- Insulating carrier for the fixed live parts of a three-pole, 240 V, 30 A fused switch.
- Datum: inner face of the steel back (1.5 mm), centre pole, contact fingers at x = 0. Poles at 36 mm pitch.
- Fingers, 14 x 20 mm, leave through an opening 24 x 102 mm in the back.
- Terminals at x = 19, 113 and 148: M4 sleeve nuts, heads 9 mm across flats and 3 mm high. Lugs 15 mm wide end at x = 170.
- Fuse tops stand 22 mm above their seat.
- At x = 66, heads 26 x 32 mm slide 25 mm to and fro over upright contacts 13 mm apart; arcs burn inside.
- Four tapping screws from behind, at x = 40 and 162, 50 mm off centre.
- A 1.5 mm fibre shield covers the line terminals, on two 3.5 mm tapping screws at x = 36, 18 mm off centre.
- Spacing: poles 19 mm through air, 32 mm over surfaces; earthed steel 12 mm.
- A mechanism lies 57 mm below centre.
- A peg for the earth lug stands 0.9 mm high on the steel back, at x = 185 to 190, 32 mm below centre.
- 3,000 a year.

Arcs and warm terminals call for a thermoset, so I compression-mould BMC. The walls follow the mould's pull, with 0.5 degrees of draft and no undercuts.

A 4 mm deck stands 19.5 mm off the steel, which leaves 16.5 mm behind the nut heads. Hexagonal traps hold the nuts. Barriers 3.6 mm thick and 26 mm high rise above the fuses. Guides 48 mm high start with 0.2 mm a side round the heads, and a 4 mm post in each keeps its two arcs apart. Shrouds take the fingers through the back and 13 mm beyond, so the way round to steel exceeds 12 mm. Low kerbs stop clips and lugs from turning.

The base is 111.6 mm wide, so it ends 55.8 mm below centre, just clear of the mechanism.

At the lugs' end the deck stands out 10 mm past the skirt, and the barriers go with it. With a deck flush with the skirt, the barriers stop just past the lugs, and the surface path round their ends is about 22 mm, 10 mm short. Now they end 12.4 mm past the lugs and 8.7 mm to their side, which makes the path 2 x √(12.4² + 8.7²) + 3.6 = 34 mm. The skirt stays back: 10 mm further out it would stand on the earth lug's peg.

The model, in build123d:

```python
"""Base. Deck face at z = 0, 23.5 mm in front of the steel back; the fingers are at x = -90.

The mould parts at the deck's back.
"""

from math import radians, tan
from build123d import *

T = 1.5                                     # sheet, and its inside bend radius
DEPTH = 155
INSIDE_Y = DEPTH - T
PLAY, FLOAT = 0.2, 0.6                      # of a pin in a cut hole; between bent or welded pieces
PITCH = 36                                  # of the duct's bars
POLES = (PITCH, 0, -PITCH)
DECK_Y, DECK_T, RIB, DRAFT = 130, 4, 3.6, 0.5
BASE_X, BASE_W, BARRIER_H, KERB = (-103, 86), 3 * PITCH + RIB, 26, (3, 6)
OVERHANG = 10                               # of deck and barriers past the skirt, for the surface path between lugs
HEAD_X = -24
HEAD = (26, 32, 44)
GUIDE_L, GUIDE_H, POST = HEAD[0] + 2 * (PLAY + RIB), 48, (4, 19, 31)
PRONG_W = 14
PRONG_GAP = 13
PRONG_REACH = 47
LINE_X = HEAD_X - PRONG_REACH
CLIP_X = (HEAD_X + PRONG_REACH, HEAD_X + PRONG_REACH + 35)
CLIP_L = 12
FINGER_X = -90
WINDOW, SHROUD, SHROUD_OUT = (16, 22), (22, 28), 13
LUG = (12, 15, 18.5)
LUG_TANG = (-7, 10)
LUG_SCREW_X = LUG_TANG[1] + LUG[0] / 2
BASE_SCREWS = [(x, y) for x in (-50, 72) for y in (-50, 50)]
SHIELD_SCREWS = [(-54, -PITCH / 2), (-54, PITCH / 2)]
SLEEVE_NUT = (9, 3, 6.5)
BOSS_D = 10
SMALL_PILOT = 2.9
HIGH = (Align.CENTER, Align.CENTER, Align.MAX)
FLIP = Rot(180, 0, 0)


def span(u0, u1, v0, v1, mode=Mode.ADD):
    """A rectangle between given edges."""
    with Locations(((u0 + u1) / 2, (v0 + v1) / 2)):
        Rectangle(abs(u1 - u0), abs(v1 - v0), mode=mode)


def upright(builder):
    """The faces that lie along the mould's pull."""
    return [face for face in builder.faces() if abs(face.normal_at().Z) < 0.01]


def pilot(d, depth):
    """A moulded blind hole for a tapping screw."""
    Cone(d / 2 - depth * tan(radians(DRAFT + 0.1)), d / 2, depth, align=HIGH, mode=Mode.SUBTRACT)


x0, x1 = BASE_X
back, parting = INSIDE_Y - DECK_Y - DECK_T, Plane.XY.offset(-DECK_T)
cell, poles = (PITCH - RIB) / 2, [(0, y) for y in POLES]
windows = [(FINGER_X, y) for y in POLES]
terminals = [(x, y) for x in (LINE_X, *CLIP_X) for y in POLES]
with BuildPart() as front:
    with BuildSketch(parting):
        span(x0, x1 + OVERHANG, -BASE_W / 2, BASE_W / 2)
        with Locations(windows):
            Rectangle(*WINDOW, mode=Mode.SUBTRACT)
    extrude(amount=DECK_T)
    with BuildSketch():                 # a cell round each line terminal, barriers between the fuses
        span(x0, HEAD_X, -BASE_W / 2, BASE_W / 2)
        with Locations(poles):
            span(x0 + RIB, HEAD_X, -cell, cell, Mode.SUBTRACT)
        with GridLocations(0, PITCH, 1, 2):
            span(HEAD_X, x1 + OVERHANG - RIB, -RIB / 2, RIB / 2)
        with Locations(SHIELD_SCREWS):
            Circle(BOSS_D / 2)
    extrude(amount=BARRIER_H)
    with BuildSketch(), Locations((HEAD_X, 0)):         # guides for the heads, slotted for the prongs
        Rectangle(GUIDE_L, BASE_W)
        with Locations(poles):
            Rectangle(GUIDE_L - 2 * RIB, 2 * cell, mode=Mode.SUBTRACT)
            Rectangle(GUIDE_L, PRONG_W + 2 * PLAY, mode=Mode.SUBTRACT)
    extrude(amount=GUIDE_H)
    with BuildSketch(), Locations([(HEAD_X, y) for y in POLES]):    # posts between line and load prongs
        Rectangle(*POST[:2])
    extrude(amount=POST[2])
    with BuildSketch(), Locations([(HEAD_X, y) for y in POLES]):    # their plinths space the prongs
        Rectangle(PRONG_GAP, POST[1] - 2)
    extrude(amount=KERB[1])
    with BuildSketch(), Locations(poles):               # kerbs keep clips and lugs from turning
        with GridLocations(0, LUG[1] + KERB[0] + FLOAT, 1, 2):
            span(CLIP_X[0] - CLIP_L / 2, CLIP_X[1] + LUG_SCREW_X + LUG[0] / 2, -KERB[0] / 2, KERB[0] / 2)
    extrude(amount=KERB[1])
    draft(upright(front), parting, DRAFT)
with BuildPart() as rear:
    with BuildSketch(parting):          # skirt, ribs and screw bosses
        span(x0, x1, -BASE_W / 2, BASE_W / 2)
        with Locations(poles):
            span(FINGER_X + SHROUD[0] / 2, x1 - RIB, -cell, cell, Mode.SUBTRACT)
        with Locations(BASE_SCREWS):
            Circle(BOSS_D / 2)
        with Locations(windows):
            Rectangle(*WINDOW, mode=Mode.SUBTRACT)
    extrude(amount=-back)
    with BuildSketch(parting), Locations(windows):      # shrouds through the box's back
        Rectangle(*SHROUD)
        Rectangle(*WINDOW, mode=Mode.SUBTRACT)
    extrude(amount=-(back + T + SHROUD_OUT))
    draft(upright(rear), parting, -DRAFT)
with BuildPart() as base:
    add([front.part, rear.part])
    with BuildSketch(parting), Locations(terminals):    # nut traps
        Circle(15 / 2)
        RegularPolygon((SLEEVE_NUT[0] + PLAY) / 2, 6, major_radius=False, mode=Mode.SUBTRACT)
    extrude(amount=-SLEEVE_NUT[1])
    with Locations(terminals):
        Hole((SLEEVE_NUT[2] + PLAY) / 2, DECK_T)
    with Locations([(x, y, BARRIER_H) for x, y in SHIELD_SCREWS]):
        pilot(SMALL_PILOT, 9)
    with Locations([Pos(x, y, -DECK_T - back) * FLIP for x, y in BASE_SCREWS]):
        pilot(3.6, 12.5)

result = base.part
```
